Removable service cover for the back of a machine's cabinet. Positions in mm: x from the centre line as seen from the front, z above the cabinet's lower edge.

- Fills a gap 314 wide and 560 high between two side panels.
- Screws M5 into the frame: x ±115 at z 13, x ±85 at z 546.
- A mains inlet on the frame, 50 x 24 over its flange, shows through at x 78, z 50.
- A breaker case on the frame, 130 wide and 64 high, stands out through it at x -65, z 66.
- An M5 earth stud is needed inside at x 132, z 50. Its lead lets the cover be set down beside the machine.
- One person takes it off often; no mains part may come with it.
- Wiped with disinfectant, exposed to peroxide vapour.
- 100 a year.

As inlet and breaker stay on the frame, this panel is only a skin with two windows. They are 56 x 30 mm and 134 x 68 mm: 3 mm clear round the inlet and 2 mm round the breaker case, so the panel draws straight off over both.

I make it 310 mm wide and 559 mm high, which leaves 2 mm at each side and 1 mm below. Both long edges are folded in by 12 mm. The folds stiffen the 2 mm sheet over its height and turn the cut edges away from hands.

The four screw holes are 6.6 mm for M5, so the panel finds its threads after coating. The earth stud is pressed into a 5 mm hole.

It is 5052 sheet, laser cut, folded and powder coated, with bare metal left at the earth point.

CAD program (build123d, mm):

```python
"""Rear panel. It carries no mains gear: the inlet and the breaker's case stay on the frame and look through it."""

import math
from build123d import *

SHEET = 2
PLATE = 3
CLEAR = {3: 3.4, 4: 4.5, 5: 5.5, 6: 6.6, 8: 9}
BODY_W = 548
BODY_D = 600
BODY_Z = 420
DECK_Z = 980
PARTITION_Z = BODY_Z - SHEET
FRONT_Y, REAR_Y = -BODY_D / 2, BODY_D / 2
SEAM = 1
TAB_HOLE = 15
POST_X = 226
RETURN = 12
DOOR_Z = 533
FASCIA_FOOT = 42
INLET_X = 78
INLET_Z = 470
INLET_OPENING = (56, 30)
BREAKER_X = -65
BREAKER_Z = 486
BREAKER_CASE = (64, 130)
BAY_W = 310
DECK_TAB_X = 85
NECK_Z = DECK_Z + PLATE
UP, DOWN, LEFT, RIGHT, FRONT, REAR = (0, 0, 1), (0, 0, -1), (-1, 0, 0), (1, 0, 0), (0, -1, 0), (0, 1, 0)
SIDES = (-1, 1)
UNDER = (Align.CENTER, Align.CENTER, Align.MAX)


def at(point, way, x=None):
    """A place whose z points along way."""
    return Location(Plane(point, x or (RIGHT if abs(way[0]) < 0.9 else REAR), way))


def beside(points, by):
    """The polyline that runs parallel to points, on their left."""
    ways = [(Vector(b) - Vector(a)).normalized() for a, b in zip(points, points[1:])]
    normals = [Vector(-u.Y - v.Y, u.X + v.X) / (1 + u.dot(v)) for u, v in zip([ways[0], *ways], [*ways, ways[-1]])]
    return [(p[0] + n.X * by, p[1] + n.Y * by) for p, n in zip(points, normals)]


def bent_section(points, t, radii=None):
    """The section of a bent sheet about its middle line; inside radii are one thickness unless given."""
    radii = radii or [t] * (len(points) - 2)
    turns = [math.copysign(1, (Vector(b) - Vector(a)).cross(Vector(c) - Vector(b)).Z) for a, b, c in zip(points, points[1:], points[2:])]
    with BuildSketch() as section:
        with BuildLine():
            left, right = (FilletPolyline(*beside(points, s * t / 2), radius=[r + t / 2 * (1 - s * turn) for r, turn in zip(radii, turns)]) for s in (1, -1))
            Line(left @ 0, right @ 0)
            Line(left @ 1, right @ 1)
        make_face()
    return section.sketch


def fold(plane, points, t, span, radii=None):
    """Adds a bent strip: its section lies in plane, and it spans the third axis."""
    way = Vector(*(abs(v) for v in plane.z_dir))
    extrude(Pos(way * min(span)) * (plane * bent_section(points, t, radii)), abs(span[1] - span[0]), dir=way)


def pierce(places, d, origin=Location(), depth=8):
    """Holes at these places of the product, in the piece that stands at origin."""
    with Locations([origin.inverse() * place * Pos(0, 0, 1) for place in places]):
        Cylinder(d / 2, depth + 1, align=UNDER, mode=Mode.SUBTRACT)


HALF_TURNS = [Rot(0, 0, 0), Rot(0, 0, 180)]
REAR_AT = Pos(0, REAR_Y, BODY_Z)
REAR_SCREWS_LOW, REAR_SCREWS_HIGH = ([at((i * x, REAR_Y, z), REAR) for i in SIDES] for x, z in ((115, PARTITION_Z + TAB_HOLE), (DECK_TAB_X, NECK_Z - TAB_HOLE - 2)))
PARTITION_EARTHS = {  # every earth core has a stud, tag and nut of its own
    "mains": Pos(135, REAR_Y - 60, PARTITION_Z), "to box": Pos(-135, REAR_Y - 64, PARTITION_Z), "to rear": Pos(130, REAR_Y - 28, PARTITION_Z) * HALF_TURNS[1],
    "to fascia": Pos(-215, FRONT_Y + 50, PARTITION_Z) * HALF_TURNS[1], "to controls": Pos(-215, FRONT_Y + 26, PARTITION_Z) * HALF_TURNS[1],
    **{f"to {side}": turn * Pos(POST_X + 9, 0, PARTITION_Z) * Rot(0, 0, 90) for side, turn in zip(("right", "left"), HALF_TURNS)},
}
EARTH_AT = PARTITION_EARTHS | {
    "fascia": Pos(-60, FRONT_Y + FASCIA_FOOT - 14, BODY_Z), "controls": at((-62, FRONT_Y, BODY_Z + 45), REAR), "rear": at((132, REAR_Y, BODY_Z + 50), FRONT, DOWN),
    **{side: turn * at((BODY_W / 2, 0, BODY_Z + 50), LEFT) for side, turn in zip(("right", "left"), HALF_TURNS)},
    "door": at((-106, FRONT_Y + 15, DOOR_Z), UP, (1, -1, 0)), "bay": at((-BAY_W / 2 - SHEET, FRONT_Y + 58, 860), RIGHT, UP),
}

with BuildPart() as panel:
    x, y = BAY_W / 2 - SHEET / 2, -SHEET / 2
    fold(Plane.XY, [(-x, -RETURN), (-x, y), (x, y), (x, -RETURN)], SHEET, (SEAM, DECK_Z - BODY_Z))
    with BuildSketch(Plane.XZ):
        with Locations((INLET_X, INLET_Z - BODY_Z)):
            RectangleRounded(*INLET_OPENING, 4)
        with Locations((BREAKER_X, BREAKER_Z - BODY_Z)):
            RectangleRounded(BREAKER_CASE[1] + 4, BREAKER_CASE[0] + 4, 6)
    extrude(amount=SHEET, mode=Mode.SUBTRACT)
    pierce(REAR_SCREWS_LOW + REAR_SCREWS_HIGH, CLEAR[6], REAR_AT)
    pierce([EARTH_AT["rear"] * Pos(0, 0, SHEET)], 5, REAR_AT)

result = panel.part
```
